At the end of a round handle post, 15.8 mm across, this knob keeps the hand from slipping off and is what meets the bench when the machine tips towards a post laid level as an outrigger. The post's flat end has a central M4 thread, 11 mm deep, for a socket cap screw 12 mm long. With the post level its axis lies 13 mm above the bench, and the knob must not lift the machine off its feet; it takes 100 N by hand from any side, is wiped with isopropanol, and is made 400 times a year.

The bench sets the diameter. At 25 mm the knob hangs 0.5 mm clear when the post is level, so the machine rests on its feet and the knob touches only when the machine starts to tip. It still stands 4.6 mm proud of the post all round, enough to stop a hand.

I turn it from 303 bar: it cuts cleanly, and bare stainless takes knocks on the bench and solvent without a coating to chip.

It is 10 mm high. A recess 16 across and 1.5 deep slips over the post and centres it, so side loads don't rest on the screw alone. The counterbore, 8 by 6 mm, sinks the M4 head by 2 mm and leaves a 2.5 mm web to clamp. The outer rim is rounded R2 for the palm.

CAD program (CadQuery, mm):

```python
"""Post head."""

import cadquery as cq

CLEAR = {2: 2.4, 3: 3.4, 4: 4.5, 5: 5.5}
COUNTERBORE = {3: 6.5, 4: 8, 5: 9.5}
ARM = 16
POST_HEAD_D, POST_HEAD_H, POST_HEAD_R, POST_HEAD_CHAMFER, POST_HEAD_SINK, POST_HEAD_SEAT = 25, 10, 2, 0.5, 6, 1.5


head = (
    cq.Workplane("XY")
    .circle(POST_HEAD_D / 2)
    .extrude(POST_HEAD_H)
    .faces(">Z").edges().fillet(POST_HEAD_R)
    .faces("<Z").edges().chamfer(POST_HEAD_CHAMFER)
    .faces(">Z").workplane(origin=(0, 0, 0))
    .cboreHole(CLEAR[4], COUNTERBORE[4], POST_HEAD_SINK)
    .faces(">Z").edges(cq.selectors.RadiusNthSelector(0)).chamfer(POST_HEAD_CHAMFER)
    .faces("<Z").workplane(origin=(0, 0, 0))
    .circle(ARM / 2)
    .cutBlind(-POST_HEAD_SEAT)  # centres it on the post
)

result = head
```
